- Job: the front shell of a snake robot's head, which carries and shields a small webcam.
- Datum: middle of the front face, z rearward, y toward the microphone.
- Camera board: 28 × 28 × 1.2 mm, front side at z 13, held by four 2.2 × 6.5 mm tapping screws on a 22 mm square.
- Lens: barrel 8.6 mm across, ending 0.3 mm behind the face; its holder is 12 mm across from z 2.9 and 14 mm from z 7.
- Microphone: needs a way for sound at y 8.7.
- Head mount behind: rim 47 mm across at z 36; spigot 42 mm across, forward to z 32, with a 45 degree cone 1.8 long at its root and a notch 3.4 wide, 1.6 deep at −y. Joined for good.
- Load: a 10 g sensor stuck on the front, and knocks against the floor.
- Indoors; three a year.

The loads are small, so the printer sets the shape. PLA filament, face down: the wall, the four posts and the key all rise straight from the face and need no support. The wall is 2.4 mm thick and 47 mm across, flush with the mount.

The posts are 5.4 mm thick and end at z 13, where the board sits. Each has a 1.8 mm pilot, 7 mm deep. The screws reach 5.3 mm past the board, so they bite before they bottom.

The lens gets a 9 mm hole, 0.2 mm clear all round its barrel, and stays just behind the face, where the floor can't scratch it. The microphone gets a 2.4 mm hole.

At the open end a 45 degree seat matches the mount's cone. It centres the cup and gives the glue a wider face than a plain butt joint would. A key in the bore finds the mount's notch, so the cup can't be glued on at a wrong angle.

The part in CadQuery (millimetres):

```python
"""Head cup. Its origin is the middle of the front face, z points backward and y toward the microphone."""

import cadquery as cq

LEAD_IN = 0.4
FIT = 0.3  # the key ends this far short of the seat, and the pilots' mouths are wider by it all round
TAPPING_PILOT_D = 1.8
HEAD_D, HEAD_WALL = 47, 2.4
HEAD_SEAM = -41
HEAD_FRONT = -77
HEAD_FRONT_R = 1
SEAT = 1.8
KEY_W = 3
KEY_H = 1.5
LENS_D, MIC_D, MIC_Z = 8.6, 2.4, 8.7
CAMERA_DEPTH = 13
CAMERA_HOLES = 22
POST_D = 5.4
POST_PILOT_L = 7

outer, inner, seam = HEAD_D / 2, HEAD_D / 2 - HEAD_WALL, HEAD_SEAM - HEAD_FRONT
hole = LENS_D / 2 + 0.2
cup = (
    cq.Workplane("XZ")
    .moveTo(hole, 0)
    .lineTo(outer - HEAD_FRONT_R, 0)
    .tangentArcPoint((outer, HEAD_FRONT_R), relative=False)
    .lineTo(outer, seam)
    .lineTo(inner + SEAT, seam)
    .lineTo(inner, seam - SEAT)
    .lineTo(inner, HEAD_WALL)
    .lineTo(hole + LEAD_IN, HEAD_WALL)
    .lineTo(hole, HEAD_WALL - LEAD_IN)
    .close()
    .revolve(360, (0, 0, 0), (0, 1, 0))
)

floor = cq.Workplane("XY", origin=(0, 0, HEAD_WALL))
key = floor.center(0, -inner).rect(KEY_W, 2 * KEY_H).extrude(seam - SEAT - FIT - HEAD_WALL)
# posts for the camera
posts = (
    cq.Workplane("XY", origin=(0, 0, HEAD_WALL))
    .rarray(CAMERA_HOLES, CAMERA_HOLES, 2, 2)
    .circle(POST_D / 2)
    .extrude(CAMERA_DEPTH - HEAD_WALL)
)

result = (
    cup.union(key)
    .union(posts)
    .copyWorkplane(cq.Workplane("XY", origin=(0, 0, CAMERA_DEPTH)))
    .rarray(CAMERA_HOLES, CAMERA_HOLES, 2, 2)
    .cskHole(TAPPING_PILOT_D, TAPPING_PILOT_D + 2 * FIT, 90, POST_PILOT_L)
    .copyWorkplane(cq.Workplane("XY", origin=(0, 0, HEAD_WALL)))
    .pushPoints([(0, MIC_Z)])
    .hole(MIC_D, HEAD_WALL)
)
```
